Pupils plug servo leads into a robot's controller board, and this piece must stop a plug from going in reversed and keep a 10 N tug on a lead from reaching it. It stands over a column of six three-pin headers, 4 mm apart, with bases 2.54 mm and pin tips 8.5 mm above the board; two board screws of 2 mm stand 53 mm apart, centred on the column and 3 mm to one side of it. The plugs are 7.9 x 2.6 mm and 14 mm long, stand on the bases, and have 0.7 mm bevels along one wide side, which is at the top when a plug is seen from its lead with its ground at the right; the headers' ground pins lie on the side away from the screws. From each plug a lead of 1.1 mm wires bends and runs along the column, three leads toward each end, stacked: the outermost plug's bends at 5.4 mm radius, and the next two at 6.6 and 7.8 mm. The need is 800 a year.

An arch over the headers, standing on the board's two screws, can do both jobs.

Its middle has six pockets with the plug's bevelled outline and 0.15 mm of play a side. They reach 10 mm above the board, 1.5 mm past the pin tips, so a reversed plug is stopped before it touches a pin. Each plug still stands out 6.5 mm for the fingers. The walls between pockets are 1.1 mm.

At each end a post rises to 21.4 mm, where the bent leads lie: 16.5 + 5.4 less half a wire. A tunnel under its top takes a cable tie round three leads, so a tug goes into the screws.

A tug along the column bends the 2 mm leg beside the post most; it is 10.6 mm wide. Even if it took the whole tug on the top lead, which lies 16.5 + 7.8 = 24.3 mm up, it would see 10 x 22.3 x 6 / (10.6 x 2²) = 32 MPa. That is fair for PLA along its layers, so the guide is filament-printed on its side, with the posts supported.

The model, in CadQuery:

```python
"""Lead guide. Stands over a column of servo headers on two of the board's screws. The board's top is z = 0, and +x points away from the screws, to the headers' ground pins

Each pocket takes a JR plug one way round only. The leads are tied to the two posts, so that a pull on them ends at the screws."""

import math
import cadquery as cq

WIRE = 1.1
LEAD_IN = 0.3
WALL = 2
BOARD_HOLE = 2.2
BOARD_HOLE_X = 21
BOARD_HOLE_PITCH = 53
PITCH = 2.54  # pin headers
PLUG_L = 14
SERVO_HEADER_X, SERVO_HEADER_STEP = 24, 4
JR_PLUG, JR_KEY = (7.9, 2.6), 0.7  # a servo's JR plug, keyed by two bevelled edges
GUIDE_HALF, GUIDE_FOOT, GUIDE_CLEAR, GUIDE_T, GUIDE_TOP, GUIDE_PLAY = 5.3, (7, 2), 2.8, 3, 10, 0.15  # the lead guides
TIE_AT, TIE_POST, TIE_BRIDGE, TIE_TUNNEL = 19.5, (3.6, 7), 2, (3.5, 1.8)  # on a lead guide
BEND = 5.4
STANDING = (True, True, False)


def both_sides(points):
    """A right half outline and its mirror image, as one outline."""
    return [*points, *((-x, y) for x, y in reversed(points))]


def jr_section(play=0.0):
    """A servo's plug or its pocket, seen from above."""
    x, y = JR_PLUG[0] / 2 + play, JR_PLUG[1] / 2 + play
    key = JR_KEY + play * (2 - math.sqrt(2))
    return cq.Workplane("XY").polyline(both_sides([(x, -y), (x, y - key), (x - key, y)])).close()


JOINTS = ("shoulder pitch", "shoulder roll", "elbow", "hip", "knee", "ankle")


def pin_row(count, pitch=PITCH):
    return [((k - (count - 1) / 2) * pitch, 0) for k in range(count)]


SADDLE = PITCH + PLUG_L + BEND - WIRE / 2  # above the board, where the leads lie on a tie's post

screw, rows = BOARD_HOLE_PITCH / 2, [(0, along) for along, _ in pin_row(len(JOINTS), SERVO_HEADER_STEP)]
end, riser, comb, deck = screw + GUIDE_FOOT[0] / 2, screw - GUIDE_FOOT[0] / 2, rows[-1][1] + SERVO_HEADER_STEP * 0.75, GUIDE_CLEAR + GUIDE_T
ties = [(0, TIE_AT), (0, -TIE_AT)]

pocket = jr_section(GUIDE_PLAY).extrude(GUIDE_TOP).val()
pockets = cq.Workplane("XY").pushPoints(rows).eachpoint(lambda place: pocket.moved(place))
posts = (
    cq.Workplane("XY", origin=(0, 0, deck))
    .pushPoints(ties)
    .box(*TIE_POST, SADDLE - deck, centered=STANDING)
)
tunnels = (
    cq.Workplane("XY", origin=(0, 0, SADDLE - TIE_BRIDGE - TIE_TUNNEL[1]))
    .pushPoints(ties)
    .box(TIE_POST[0], *TIE_TUNNEL, centered=STANDING)
)
bores = (
    cq.Workplane("XY")
    .pushPoints([(BOARD_HOLE_X - SERVO_HEADER_X, way * screw) for way in (1, -1)])
    .circle(BOARD_HOLE / 2)
    .extrude(GUIDE_FOOT[1])
)

result = (
    cq.Workplane("YZ")
    .polyline(both_sides([(riser - WALL, GUIDE_CLEAR), (riser - WALL, 0), (end, 0), (end, GUIDE_FOOT[1]), (riser, GUIDE_FOOT[1]), (riser, deck), (comb, deck), (comb, GUIDE_TOP)]))
    .close()
    .extrude(GUIDE_HALF, both=True)
    .cut(pockets)
    .faces(">Z")
    .edges("not (<X or >X or <Y or >Y)")  # the pockets' mouths
    .chamfer(LEAD_IN)
    .union(posts)
    .cut(tunnels)
    .cut(bores)
)
```
